The lower frame of a stainless trolley needs a member across its middle, to support two sloping struts from the deck.

- It spans between two side rails of 30 x 30 mm stainless tube, with 460 mm between their inner faces.
- Top and bottom should be flush with those rails.
- The struts are 25 mm square tube. They stand on top of it, 85 mm each side of the middle, and lean 45 degrees along the trolley.
- The trolley carries 200 kg. At worst each strut presses down with 600 N and pushes sideways with 600 N.
- It is used in a clean room-like shop and wiped down, so no paint, and no pockets that hold water.
- 120 trolleys a year.

Each strut loads this bar down and sideways alike, so a box section suits it. I take 40 x 30 mm tube, laid flat, in 304 with a 1.5 mm wall. It is as high as the side rails, which makes the joints flush. It welds to the trolley without a change of metal and is polished afterwards, not painted.

The struts set the width. Cut for a lean of 45 degrees, a 25 mm strut has a foot 25 / cos 45° = 35.4 mm long, which overhangs a 30 mm bar by 2.7 mm on each side. With a 1.5 mm wall the strut's bore is 31.1 mm long there, so on such a bar it stays open along both edges and lets water in. The 40 mm bar carries the whole foot, with 2.3 mm on each side for the weld that closes it.

The struts stand 145 mm from the ends. With the ends taken as free to turn, 600 N x 145 mm = 87 N m in each direction. The section modulus is about 1910 mm³ against the load down and 2240 mm³ against the push sideways, so they give 46 and 39 MPa, and the worst corner 85 MPa. That is roughly two fifths of the yield of 304.

Both ends are sawn square at 460 mm. Welded all round against the side rails, they close the tube, so no water gets in. There are no holes to drill.

CAD program (FreeCAD, mm):

```python
"""Trolley cross bar."""

import FreeCAD as App
import Part
from FreeCAD import Vector

CART_W = 520
CART_TUBE = 30
CART_WALL = 1.5
CART_R = 2
CROSS_W = 40  # along the trolley; the slanted foot of a strut is 35.4 long


def rounded(x, y, z, r):
    box = Part.makeBox(x, y, z, Vector(-x / 2, -y / 2, -z / 2))
    longest = max(x, y, z)
    return box.makeFillet(r, [e for e in box.Edges if abs(e.Length - longest) < 1e-6])


def tube(x, y, z, wall, r):
    """A hollow section about the origin, along its longest size."""
    longest = max(x, y, z)
    bore = [s if s == longest else s - 2 * wall for s in (x, y, z)]
    return rounded(x, y, z, r).cut(rounded(*bore, r - wall))


length = CART_W - 2 * CART_TUBE
size = CART_TUBE

result = tube(length, CROSS_W, size, CART_WALL, CART_R)
Part.show(result)
```
